Purpose: hold one bearing of a belt pulley inside its housing and close the housing to dust where no shaft comes out.

Measure from the housing's outer face. There the housing has a 72 mm bore and four M4 threads, 12 mm deep, on an 82 mm circle. The bearing is a sealed 6004: 20 x 42 x 12 mm, inner ring 27 mm outside. Its inward side lies 32.5 mm deep, against the pulley's hub. The shaft ends 19.5 mm deep, 1 mm past the bearing.

A second bearing sits at the hub's other side, and the lengths between them add up with their tolerances, so neither may be squeezed endways. Radial load is about 2,000 N at the belt's peak pull: at the idling pulley both runs of the belt carry that pull of 2,000 N, and two bearings share it. We need sixty a year.

Everything that matters here is round and on one axis, so it is turned from 6061 bar. Spigot, flange face and bearing seat are cut in one chucking, which keeps the bearing true to the housing.

The spigot is 71.94 mm, 0.06 mm under the bore, and 32.5 mm long, so it carries the bearing right up to the hub. The seat is 42 H7 (42.000 to 42.025 mm), so that the outer ring slides. It is 12.3 mm deep: the extra 0.3 mm behind the ring is there to take up the lengths, and only a ring that slides can use it. A light press, with the seat at 41.98 mm, would squeeze the bearings: 0.02 mm of press puts about 7 N/mm² on the ring, which at a friction of 0.1 takes some 1,100 N to shift, and that push would go through the balls as the screws draw the cap home. The belt always pulls the same way, so the loose ring doesn't creep in its seat.

Where the shaft comes out at the pulley's other side, the second bearing sits in an open cap. Its designer is asked for the same 42 H7 seat, because a press there would push through both bearings.

Behind the seat a recess of 34 mm diameter and 4 mm depth stays clear of the turning inner ring and leaves 3.3 mm to the shaft's end. The rest is solid, so dust has no way in.

The flange is 92 mm across and 6 mm thick, with four 4.5 mm holes for the screws.

The part in FreeCAD (millimetres):

```python
"""Closed bearing cap."""

import math
import FreeCAD as App
import Part
from FreeCAD import Vector


def circle(d, angles=(45, 135, 225, 315)):
    return [(d / 2 * math.cos(math.radians(a)), d / 2 * math.sin(math.radians(a))) for a in angles]


PLAY = 0.06  # the spigot's clearance in the housing's bore, on the diameter
CLEAR = {3: 3.4, 4: 4.5, 5: 5.5, 6: 6.6, 8: 9, 10: 11, 12: 13.5}
B6004 = (20, 42, 12, 27)
BEARING_SEAT = B6004[1]  # H7: the outer ring slides
END_FLOAT = 0.3  # behind each outer ring, for the lengths that add up
END_BLOCK = (113, 110)
END_BORE = 72
CAP_D, CAP_FLANGE, CAP_SCREWS, PULLEY_SHOULDER = 92, 6, circle(82), 24
CAP_SPIGOT = END_BLOCK[0] / 2 - PULLEY_SHOULDER


def through(shape, d, at):
    """Holes along z through everything; at a thread's own diameter they are tapped."""
    box = shape.BoundBox
    holes = [Part.makeCylinder(d / 2, box.ZLength + 2, Vector(x, y, box.ZMin - 1)) for x, y in at]
    return shape.cut(holes)


def turned(profile):
    """Revolves (radius, z) points about z."""
    points = [Vector(r, 0, z) for r, z in profile]
    face = Part.Face(Part.makePolygon(points + points[:1]))
    return face.revolve(Vector(0, 0, 0), Vector(0, 0, 1), 360)


def bearing_cap_profile(bore):
    spigot, seat = (END_BORE - PLAY) / 2, BEARING_SEAT / 2
    outside = [(bore / 2, -CAP_FLANGE), (CAP_D / 2 - 1, -CAP_FLANGE), (CAP_D / 2, 1 - CAP_FLANGE), (CAP_D / 2, 0), (spigot, 0), (spigot, CAP_SPIGOT - 1), (spigot - 1, CAP_SPIGOT)]
    shoulder = CAP_SPIGOT - B6004[2] - END_FLOAT
    inside = [(seat + 0.5, CAP_SPIGOT), (seat, CAP_SPIGOT - 0.5), (seat, shoulder), (17, shoulder), (17, shoulder - 4), (bore / 2, shoulder - 4)]
    return outside + inside


cap = turned(bearing_cap_profile(0))
cap = through(cap, CLEAR[4], CAP_SCREWS)

result = cap
Part.show(result)
```
